This plate is the bottom of the carriage that carries a lifting mast in and out of a truck. We build 20 a year. x runs from the truck's back, y from its middle.

The mast and its two side cheeks stand on the plate's top, 100 above the ground; keep the underside at least 60 up. An upright cross wall ends at x = 740. The carriage's side plates have their inner faces at y = ±480 and reach x = 1,060. All these are welded steel. The load is 16 kN, 1,140 ahead of the mast's middle.

Below the mast's feet hang two M16 cap-screw heads, 24 across and 16 high, at x = 850, y = ±365. Two rollers, 107 across, turn at x = 993 with their axes 56 above the plate, between y = 305 and 341 on each side. They sink up to 15 as the lifting chains wear. So does a second pair of the same size at x = 1,007, with axes 60 above the plate, between y = 240 and 276 on each side. So do the feet of the mast's inner channels, which hang 10 above the plate from x = 933 to 1,081 and from y = 240 to 300 on each side. Three small units, each on two M5 screws 84 apart in y, stand at (1,025, 0) and (778, ±198.6).

The floor ties wall, sides and cheeks into one box, so that the mast's 18 kN m goes into the carriage as a whole. It is a laser-cut plate of S355, 320 x 960, which welds to wall and sides along its edges and to the cheeks on its top.

At 25 mm thick its underside is 75 above the ground, and the screw heads disappear inside it with 9 to spare. Their holes are 34 wide, which leaves 5 all round for welding error.

A new chain holds the first two rollers about 2 above the plate, and the second two about 6. They would land on it after that little wear, not 15, so each has a window of 76 x 50 to sink into. That lets the first pair drop about 17 in all before it touches an edge, and the second about 21. Corners of 12 keep the windows from starting cracks. Between the two windows of a side, and from the second one to the plate's front edge, 15 of steel is left. The inner channels' feet would land on the plate after 10, not 15. They reach past its front edge, so a window for them would cut that edge open. I ask the mast's designer to make those feet 6 shorter instead, which leaves 1 to spare. The small units screw straight into M5 threads in the plate.

The model, in build123d:

```python
"""Carriage floor. Its underside is on z = 0, which is 75 above the ground; x and y are the truck's."""

from build123d import *

SIDES = (-1, 1)  # right (-y) and left
SHIM = 1
DECK = 20
SLED_Y = 480
SLED_X = (40, 1060)
SLED_Z = (75, 345)
SLED_WALL_X = 720
MAST_X = 979
MAST_HALF = 430
MAST_FOOT = 100
STAGE_STEP = 14
STAGE_IN = 65
OUTER, MIDDLE, INNER = [(MAST_X + k * STAGE_STEP, MAST_HALF - k * STAGE_IN) for k in range(3)]  # each channel's middle and back
RAM_X = 850
RAM_Y = 365
SHEAVE_Y = 250
SHEAVE_WIDE = 42
SHEAVE_CHEEK = 15
SHEAVE_GAP = SHEAVE_WIDE + 2 * SHIM + 0.4
PULLEY_WIDE = 28
MAIN_PULLEY_Y = SHEAVE_Y - SHEAVE_GAP / 2 - SHEAVE_CHEEK - PULLEY_WIDE / 2 - 0.2
EARS = [(0, -42), (0, 42)]  # the two screws of each small unit
LIFT_ENCODER = (1025, 0)
VALVE_BLOCK, JUNCTION_BOX = (778, MAIN_PULLEY_Y), (778, -MAIN_PULLEY_Y)


def outline(*corners, mode=Mode.ADD):
    """A polygon in the sketch; a third number rounds that corner."""
    face = Face(Wire.make_polygon([c[:2] for c in corners]))
    for x, y, radius in (c for c in corners if len(c) > 2 and c[2]):
        face = face.fillet_2d(radius, [face.vertices().sort_by_distance((x, y, 0))[0]])
    add(face, mode=mode)


def panel(x0, x1, y0, y1, radius=0, mode=Mode.ADD):
    outline((x0, y0, radius), (x1, y0, radius), (x1, y1, radius), (x0, y1, radius), mode=mode)


def window(x0, x1, y0, y1, radius):
    panel(x0, x1, y0, y1, radius, Mode.SUBTRACT)


def holes(d, points):
    with Locations(*points):
        Circle(d / 2, mode=Mode.SUBTRACT)


def about(centre, points):
    return [(centre[0] + x, centre[1] + y) for x, y in points]


with BuildPart() as plate:
    with BuildSketch():
        panel(SLED_WALL_X + DECK, SLED_X[1], -SLED_Y, SLED_Y)
        holes(34, [(RAM_X, s * RAM_Y) for s in SIDES])
        for s in SIDES:  # the lower rollers in the middle and inner channels sink into these as the chains wear
            for x, y in (MIDDLE, INNER):
                window(x - 38, x + 38, *sorted((s * (y - STAGE_IN - 2), s * (y - STAGE_IN + 48))), 12)
        holes(5, about(LIFT_ENCODER, EARS) + about(VALVE_BLOCK, EARS) + about(JUNCTION_BOX, EARS))
    extrude(amount=MAST_FOOT - SLED_Z[0])

result = plate.part
```
